Inside the rear half of a drone's spray boom, water needs a pipe of its own, so that the boom's bonded joints never see pressure. The pipe lies between two fittings whose stop faces are 454 mm apart. Each fitting has an 8.1 mm bore for it and a 7 mm waterway behind the stop. O-rings of 8 × 1.5 mm sit in 10.5 mm grooves, 13.5 mm from the rear stop and 48.5 mm from the front one. The pipe is pushed through both rings at assembly, and then bonded in the front fitting. It carries 9 litres a minute at 10 bar, with mild detergent, and must not rust or feed dirt to a small nozzle. 120 a year.

The rings and bores call for 8 mm outside, and the waterways for 7 mm inside, so a 0.5 mm wall makes one smooth passage. Seamless 316 tube comes in that size and resists detergent. At 10 bar its hoop stress is 1 × 7 / (2 × 0.5) = 7 MPa. Nine litres a minute runs at about 4 m/s, which is acceptable over this length.

I saw it to 453 mm, so it stands 0.5 mm off each stop and can't be squeezed when the fittings are pushed home.

The O-rings are squeezed by 0.25 mm, and a square sawn end would shave them. So each end is ground to a lead-in 0.3 mm deep over 1 mm, a slope of 17 degrees. It starts below the ring's inner edge and lifts it gently, and 0.2 mm of wall is left at the tip.

The model, in CadQuery:

```python
"""Rear liner. It lies along z, which points to the front fitting; z = 0 is 61.5 mm in front of the rear stop."""

import cadquery as cq

LANCE_FROM, LANCE_JOINT = -56, 420
LINER = (8, 7)
LINER_LEAD = (0.3, 1)  # a 17 degree lead-in on each end, deeper than the O-ring's squeeze of 0.25, its edges to be rounded (ISO 3601-2), which isn't drawn
UNION_ROOM = 18
UNION_WEB = 18
LINER_PROUD = 5

WEB_MIDDLE = -UNION_ROOM - UNION_WEB / 2
LINER_END = 0.5
REAR_LINER = (LINER[0], (LINER[0] - LINER[1]) / 2, LANCE_FROM - LINER_PROUD, LANCE_JOINT + WEB_MIDDLE - 0.5 - LINER_END)


def liner_profile(d, wall, start, end):
    r, (deep, long) = d / 2, LINER_LEAD
    return [(r - wall, start), (r - deep, start), (r, start + long), (r, end - long), (r - deep, end), (r - wall, end)]


def make_rear_liner():
    return cq.Workplane("XZ").polyline(liner_profile(*REAR_LINER)).close().revolve(360, (0, 0), (0, 1))


result = make_rear_liner()
```
